The end segment of a prosthetic middle finger presses a soft pad on what is held, and the tendon that closes the finger turns back inside it. The datum is the knuckle: x toward the tip, z toward the finger's back.

Requirements:
1. Hang on a rubber hinge at x 32: web 1.6 mm thick at z 0, bead 5.8 mm at x 38.1, slit 6.75 mm wide in its middle. A 1.6 mm fin fills the joint's gap.
2. Match the finger there: 22 × 22 mm, centre z 2.
3. Bend up to 80 degrees about z -0.8; the neighbour is cut back for 40.
4. Take the 0.5 mm line, which comes from z -2.8 in the neighbour, returns there, and pulls 90 N in all. It must be replaceable.
5. Seat an oval pad, 24.6 × 11.1 mm, sloping 17 degrees toward the palm; its flat back lies 3.2 mm inside the point x 71, y -1.5 (toward the little finger), z -12.5. It bears 7.5 N.
6. Reach at least 50 mm past the hinge.

Make 100 a year.

The hard part is turning a loaded line in a slim fingertip and still being able to change it. The segment is PLA, printed standing on its joint face without supports, so the line's channels run nearly upright.

Two 2 mm channels, one for each strand, lead to a bay under the rear of the pad's pocket. There the line loops round a tongue 2.6 mm wide with a round nose. The tongue is joined to the bay's rear wall, so the 90 N presses it against solid plastic. Its root is about 4.9 × 2.6 mm, so the shear there is about 7 MPa.

Because the pad slopes 17 degrees, the channels enter from the pad's side and the pull draws the loop up the tongue. The bay is therefore 4.5 mm deep, and the channels enter 1.5 mm above its floor, well below the tongue's top.

The pocket is 25 × 11.5 mm, with 0.2 mm of play all round the pad. The pad is glued to the pocket's floor ahead of the bay only, so the line stays free and a worn one draws its successor in. A rib in the keyhole fits the hinge's slit and holds it sideways. The joint face is cut back 40 degrees.

The model, in CadQuery:

```python
"""Middle finger tip."""

import math
import cadquery as cq

BEAD_D, BEAD_X, WEB_T, FIN_T = 5.8, 6.1, 1.6, 1.6
RIB_SHARE, RIB_X, RIB_R = 0.3, 1.8, 1.5  # the rib in the middle of each keyhole, and the slit for it in the hinge: of the digit's width, from the joint, and its round root
WAIST, WAIST_RAMP = 0.8, 1.2  # each bead tapers toward its rib
BEAD_ROOM, NECK_LEAD_IN = 4.8, 0.4  # kept free beside every keyhole for the drawn-out bead; the chamfer on the lips that the web slides between
PIVOT_Z = -WEB_T / 2  # a joint rolls on the underside of its web
FINGER_NOTCH = (40, 40)  # cut back under the web, behind and before the pivot
FULLNESS, SECTION_STEP = 2.4, 3.5  # of a digit's sections: 2 would be an ellipse
LIP_R = 1  # every mouth at a joint is rounded, so that the line slides over no edge and gains lever as the joint shuts
RETURN_D, RETURN_Y = 2, 2.4  # one for each strand in the tip, under the keyhole
FINGER_RETURN = (-3.4, -0.08)  # their z and slope at the joint
BAY_D, BAY_LEDGE, POST_D = 7.2, 0.6, 2.6  # under the grip the line turns round a post
DEEP_BAY, LOOP_Z = 4.5, 1.5  # the bay of a digit whose channels come in from the pad's side, lest the line ride off its post; the line's height over any bay's floor
GRIP_SUNK = 3.2

BASE = 32  # from the first hinge to the second
ROWS = [(-12, 0, 1.5, 23, 25), (0, 0, 1.5, 22.5, 24.5), (16, 0, 1.5, 22.5, 24), (32, 0, 2, 22, 22), (42, 0, 2, 21, 19.5),
        (52.5, -0.5, 1.8, 20, 18.5), (62.5, -1, -1, 19, 16), (73, -1.5, -5.5, 19, 15.5), (83, -2.5, -8.5, 16.5, 12.5)]  # sections: x, y, z, width, height
DOME = 6.5  # length of the rounded tip
GRIP = (71, -1.5, -12.5, 17, 0, 25, 11.5)  # x, y, z of the middle of the pad, its slope, twist, length and width

WIDTH, HEIGHT = ROWS[1][3:]
REACH, DEPTH = WIDTH + 5, 0.62 * HEIGHT  # How far a joint's cuts run across the digit and under its web.


def oval(width, height, count):
    """Points round a digit's section (y, z), starting on its back."""
    turns = [2 * math.pi * k / count for k in range(count)]
    power = lambda v: math.copysign(abs(round(v, 9)) ** (2 / FULLNESS), v)
    return [(-width / 2 * power(math.sin(t)), height / 2 * power(math.cos(t))) for t in turns]


def digit_skin():
    """A digit's whole outer body: its segments, hinges and grip are cut from it."""
    xs = [row[0] for row in ROWS]
    spine, sizes = (cq.Edge.makeSpline([cq.Vector(row[0], *row[k:k + 2]) for row in ROWS], parameters=xs) for k in (1, 3))
    count = round(spine.Length() / SECTION_STEP)
    sections = [(spine.positionAt(k / count), spine.tangentAt(k / count), *sizes.positionAt(k / count).toTuple()[1:]) for k in range(count + 1)]
    end, way = spine.positionAt(1), spine.tangentAt(1)
    for turn in map(math.radians, (22, 42, 59, 73, 86)):
        sections.append((end + way * (DOME * math.sin(turn)), way, *(size * math.cos(turn) for size in ROWS[-1][3:])))
    wires = []
    for at, way, width, height in sections:
        plane = cq.Plane(at, cq.Vector(0, 0, 1).cross(way), way)
        points = [plane.toWorldCoords(p) for p in oval(width, height, 8)]
        wires.append(cq.Wire.assembleEdges([cq.Edge.makeSpline(points, periodic=True, parameters=list(range(9)))]))
    return cq.Workplane(obj=cq.Solid.makeLoft(wires))


def bore(way, diameter):
    """The room of a channel along a curve."""
    return cq.Workplane(cq.Plane(way.positionAt(0), None, way.tangentAt(0))).circle(diameter / 2).sweep(way)


def dog_bone(length, waist_w):
    """Two waisted beads and their web, along Y."""
    half = [(BEAD_D / 2 - WAIST, waist_w / 2), (BEAD_D / 2, waist_w / 2 + WAIST_RAMP), (BEAD_D / 2, length / 2), (0, length / 2)]
    bead = (
        cq.Workplane("XY")
        .polyline([(BEAD_X + r, y) for r, y in half + [(r, -y) for r, y in half[::-1]]])
        .close()
        .revolve(360, (BEAD_X, 0, 0), (BEAD_X, 1, 0))
    )
    return bead.union(bead.mirror("YZ")).union(cq.Workplane("XY").box(2 * BEAD_X, length, WEB_T))


def digit_bone(length):
    """A dog-bone that is slit to an H for the ribs."""
    rib_width = RIB_SHARE * WIDTH
    slit = (
        cq.Workplane("XY")
        .box(2 * BEAD_X, rib_width, 2 * BEAD_D)
        .edges("|Z")
        .fillet(RIB_R)
        .translate((RIB_X + BEAD_X, 0, 0))
    )
    return dog_bone(length, rib_width).cut(slit).cut(slit.mirror("YZ"))


def hinge_room():
    """What a hinge takes out of the two pieces that it links: the keyholes, in which it is a tight fit, and the gap for the fin."""
    return (
        cq.Workplane("XY")
        .box(FIN_T + 2 * NECK_LEAD_IN, REACH, WEB_T + 2 * NECK_LEAD_IN)
        .edges("|Y")
        .chamfer(NECK_LEAD_IN)
        .union(cq.Workplane("XY").box(FIN_T, REACH, 1.2 * HEIGHT))
        .union(digit_bone(max(REACH, WIDTH + 2 * BEAD_ROOM)))
    )


def tendon_room(channels):
    """The notch under the joint, and the channels that open into it by rounded mouths."""
    behind, before = (math.tan(math.radians(angle)) for angle in FINGER_NOTCH)
    room = (
        cq.Workplane("XZ", origin=(BASE, REACH / 2, PIVOT_Z))
        .polyline([(0, 0), (-DEPTH * behind, -DEPTH), (DEPTH * before, -DEPTH)])
        .close()
        .extrude(REACH)
    )
    for channel in channels:
        room = room.union(channel)
    mouths = [edge for face in room.faces("%PLANE").vals() for mouth in face.innerWires() for edge in mouth.Edges()]
    return room.newObject(mouths).fillet(LIP_R)


def grip_place():
    """On the floor of a grip's pocket, with Z pointing out of the pad."""
    x, y, z, slope, twist, _, _ = GRIP
    return (
        cq.Location((x, y, z))
        * cq.Location((0, 0, 0), (0, 1, 0), slope)
        * cq.Location((0, 0, 0), (1, 0, 0), 180 + twist)
        * cq.Location((0, 0, -GRIP_SUNK))
    )


def bay_place():
    return grip_place() * cq.Location((BAY_D / 2 + BAY_LEDGE - GRIP[5] / 2, 0, -DEEP_BAY))


def return_way(side):
    """One strand's channel through a tip segment, from the notch to the bay."""
    z, slope = FINGER_RETURN
    start = cq.Vector(BASE + FIN_T / 2, side * RETURN_Y, z)
    end = cq.Vector(*(bay_place() * cq.Location((-POST_D / 2, -side * RETURN_Y, LOOP_Z))).toTuple()[0])
    end_slope = 2 * (end.z - start.z) / (end.x - start.x) - slope
    return cq.Edge.makeSpline([start, end], tangents=[cq.Vector(1, 0, slope), cq.Vector(1, 0, end_slope)])


length, width = GRIP[5:]
pocket = cq.Workplane(cq.Plane(grip_place())).slot2D(length, width).extrude(2 * GRIP_SUNK)

bay_plane = cq.Plane(bay_place())
post = cq.Workplane(bay_plane).center(POST_D / 2 - BAY_D / 2, 0).slot2D(BAY_D, POST_D).extrude(DEEP_BAY + 1)
bay = cq.Workplane(bay_plane).circle(BAY_D / 2).extrude(DEEP_BAY + 1).cut(post)

segment = (
    cq.Workplane("YZ")
    .workplane(offset=BASE + FIN_T / 2)
    .rect(60, 60)
    .extrude(60)
    .intersect(digit_skin())
    .cut(hinge_room().translate((BASE, 0, 0)))
    .cut(pocket)
    .cut(bay)
    .cut(tendon_room([bore(return_way(side), RETURN_D) for side in (-1, 1)]))
)

result = segment
```
